- Joins a small servo motor to the rear of a gearhead. The motor's face is the datum.
- Motor: 30 mm pilot, four M4 screws on a 46 circle at 45°, shaft 8 mm in diameter and 25 long.
- On the shaft: a clamp hub 21 mm across, from 8.5 to 17.5. Its M3 screw lies at height 13, crosswise and 6.8 to one side of the shaft's axis, and is turned from the side with a 2.5 mm key.
- Gearhead: face at 22, with a 38 mm pilot standing 2.5 toward the motor; four M3 threads on a 48 circle from 22.5°; a 3.1 mm hole on the same circle at 180°.
- Motor and gearhead must be in line. The adapter must come off with the gearhead still closed.
- Stay inside a 60 mm square and keep the mass low.
- Torque is about 1 N m; 1,500 adapters are needed each year.

Alignment comes from two bores, 30 mm for the motor and 38 mm for the gearhead, cut in one chucking. With only 1 N m to carry, 6061-T6 does the job at a third of steel's mass.

The body is 59 mm round, inside the square. The 38 mm bore runs through to a 4 mm motor pilot and leaves room round the 21 mm hub. An 11 mm hole at height 13 lets the key reach the clamp screw. The screw lies 6.8 mm off the axis and the hole is only 5.5 mm in radius, so the hub is first turned about 17° from square; the key then slants through the middle of the hole. It opens in a milled flat 27.25 mm from the axis, which gives the drill a square start.

The M3 screws go in from the motor face, with heads sunk 3.5 mm. With the motor off they are free, and nothing on the gearhead's side has to be opened. They sit 22.5° from the motor's M4 threads, which are 8 mm deep. A pressed dowel clocks the adapter; the pilot centres it.

CAD program (OpenSCAD, mm):

```openscad
// Motor adapter. Takes the motor; a key reaches the clamp screw through the hole in its flat.

$fn = 192;
eps = 0.01;

ADAPTER_D = 59;
ADAPTER_L = 22;
EDGE = 0.5;  // outside chamfers and lead-ins
LEAD = 0.3;
PITCH = 0.7;  // M4
CLEAR = 3.4;  // M3
POINT = 140;  // point of the carbide drills, chamfer of tapped holes
MOUTH = 0.2;
BODY_PCD = 48;
CBORE_D = 6;
ADAPTER_SCREWS = [4, 22.5];
ADAPTER_CBORE = 3.5;
DOWEL_D = 3;
DOWEL_HOLE = 3.3;
ADAPTER_DOWEL = [1, 180];
MOTOR_PILOT_D = 30;
MOTOR_PILOT_L = 4;
MOTOR_PCD = 46;
MOTOR_SCREW = 4;
MOTOR_TAP = 8;
MOTOR_HOLES = [4, 45];
CAVITY_D = 38;
FLAT = 27.25;
ACCESS_D = 11;
Z_ACCESS = 13;

// Outline of the turned piece
module half_section() {
    pilot = MOTOR_PILOT_D / 2;
    outside = ADAPTER_D / 2;
    cavity = CAVITY_D / 2;
    polygon([
        [pilot + EDGE, 0],
        [outside - EDGE, 0], [outside, EDGE],
        [outside, ADAPTER_L - EDGE], [outside - EDGE, ADAPTER_L],
        [cavity + EDGE, ADAPTER_L], [cavity, ADAPTER_L - EDGE],
        [cavity, MOTOR_PILOT_L],
        [pilot + LEAD, MOTOR_PILOT_L], [pilot, MOTOR_PILOT_L - LEAD],
        [pilot, EDGE]
    ]);
}

function angles(pattern) = [for (k = [0 : pattern[0] - 1]) pattern[1] + 360 * k / pattern[0]];

// Places on a bolt circle, in a face that looks up or down.
module on_circle(pcd, pattern, z, up = true) {
    for (a = angles(pattern))
        rotate([0, 0, a]) translate([pcd / 2, 0, z]) rotate([up ? 0 : 180, 0, 0]) children();
}

// A place on the side of a ring, looking outward.
module radial(angle, r, z) {
    rotate([0, 0, angle]) translate([r, 0, z]) rotate([0, 90, 0]) children();
}

// Length of a drill's point.
function tip(d) = d / 2 / tan(POINT / 2);

function core(size) = size - PITCH;

function drill_depth(thread) = thread + 1.6 * PITCH;

// Diameter and depth of the drilled hole under a reamer.
function ream_drill(d, depth) = [d - 0.2, depth + 0.6];

// A hole of steps [diameter, depth] that ends in the drill's point, with a 90 degree mouth of diameter sink.
module drilled_hole(steps, sink = 0) {
    d = steps[0][0];
    last = steps[len(steps) - 1];
    start = sink > d ? (d - sink) / 2 : EDGE;
    rotate_extrude()
        polygon([
            [0, EDGE],
            if (sink > d) [sink / 2 + EDGE, EDGE],
            for (i = [0 : len(steps) - 1])
                each [
                    [steps[i][0] / 2, i == 0 ? start : -steps[i - 1][1]],
                    [steps[i][0] / 2, -steps[i][1]]
                ],
            [0, -last[1] - tip(last[0])]
        ]);
}

module tapped_hole(size, thread) {
    drilled_hole([[size, thread], [core(size), drill_depth(thread)]], sink = size + 2 * MOUTH);
}

module dowel_hole(depth = DOWEL_HOLE, d = DOWEL_D) {
    drilled_hole([[d, depth], ream_drill(d, depth)], sink = d + 2 * LEAD);
}

module screw_hole(counterbore, through) {
    drilled_hole([[CBORE_D, counterbore], [CLEAR, through + eps]]);
}

module adapter() {
    difference() {
        rotate_extrude() half_section();

        // the flat, with both its edges broken
        rotate([90, 0, 90])
            linear_extrude(ADAPTER_D, center = true)
                polygon([
                    [LEAD - FLAT + eps, -eps], [-FLAT, LEAD],
                    [-FLAT, ADAPTER_L - LEAD], [LEAD - FLAT + eps, ADAPTER_L + eps],
                    [-ADAPTER_D, ADAPTER_L + eps], [-ADAPTER_D, -eps]
                ]);

        radial(-90, FLAT, Z_ACCESS)
            drilled_hole([[ACCESS_D, FLAT - MOTOR_PILOT_D / 2]], sink = ACCESS_D + 2 * LEAD);
        on_circle(MOTOR_PCD, MOTOR_HOLES, 0, up = false)
            tapped_hole(MOTOR_SCREW, MOTOR_TAP);
        on_circle(BODY_PCD, ADAPTER_SCREWS, 0, up = false)
            screw_hole(ADAPTER_CBORE, ADAPTER_L);
        on_circle(BODY_PCD, ADAPTER_DOWEL, ADAPTER_L)
            dowel_hole();
    }
}

adapter();
```
